This pin is the hinge between a derailleur's body and its outer aluminium link. Heights are from the link's underside. The link has a 4 mm hole through its lower ear, 2.75 mm thick, and a blind one in its upper ear from 17 to 19.3 mm. Between them the body's two lugs turn on 4 mm bushes, 3 mm long, centred at 4.75 and 11.95 mm. The pin must not turn in the link. A spring of 0.8 mm wire hooks round it 4.8 mm below the link and pulls with 5 to 14 N. A knock puts 480 N across the pin through the two bushes; it works in rain and salt, 20,000 a year.

Both ears hold this pin, so it bends as a beam and not as a cantilever. The upper ear takes about 200 N, 6.1 mm from the nearer bush: 1.2 N m, or 200 MPa in a 4 mm pin. Drawn stainless steel 304 stands that and doesn't rust in the bushes.

It goes in from below. A knurl, 4.08 mm over a 4.0 mm hole, bites into the lower ear and stops just short of its inner face. From there up the pin is 3.97 mm across, so it turns freely in the bushes and slips into the blind hole.

The 5 mm head stops against the link and is 6.1 mm long, because it also serves as the spring's post. A groove 1.2 mm wide and 0.45 mm deep keeps the hook at its height.

The model, in OpenSCAD:

```openscad
// Base pin, upright along z. The link's underside is at z = -20.6, not at 0.

$fn = 96;

KNURL = 0.08;
PLAY = 0.03;
PIN_D = 4;
LUG_BOTTOM = -17.5;
LINK_BOTTOM = -20.6;
HOOK_Z = -25.4;
OUTER_PIN_TOP = -1.4;
PIN_HEAD = 5;
HOOK_GROOVE = [4.1, HOOK_Z - 0.6, HOOK_Z + 0.6];  // diameter, start, end

eps = 0.01;

end = HOOK_Z - 1.3;  // head's end and tip
tip = OUTER_PIN_TOP;
head = PIN_HEAD / 2;
knurl = (PIN_D + KNURL) / 2;
r = (PIN_D - PLAY) / 2;

// A headed pin, knurled where it sits in the link's lower ear
module pin() {
    rotate_extrude()
        polygon([
            [0, end], [head - 0.3, end], [head, end + 0.3], [head, LINK_BOTTOM],
            [knurl, LINK_BOTTOM], [knurl, LUG_BOTTOM - 0.6], [r, LUG_BOTTOM - 0.4],
            [r, tip - 0.3], [r - 0.3, tip], [0, tip],
        ]);
}

// The long head has a groove for the backlash spring
module groove() {
    d = HOOK_GROOVE[0];
    groove_start = HOOK_GROOVE[1];
    groove_end = HOOK_GROOVE[2];

    translate([0, 0, groove_start])
        difference() {
            cylinder(r = PIN_D, h = groove_end - groove_start);
            translate([0, 0, -eps])
                cylinder(d = d, h = groove_end - groove_start + 2 * eps);
        }
}

difference() {
    pin();
    groove();
}
```
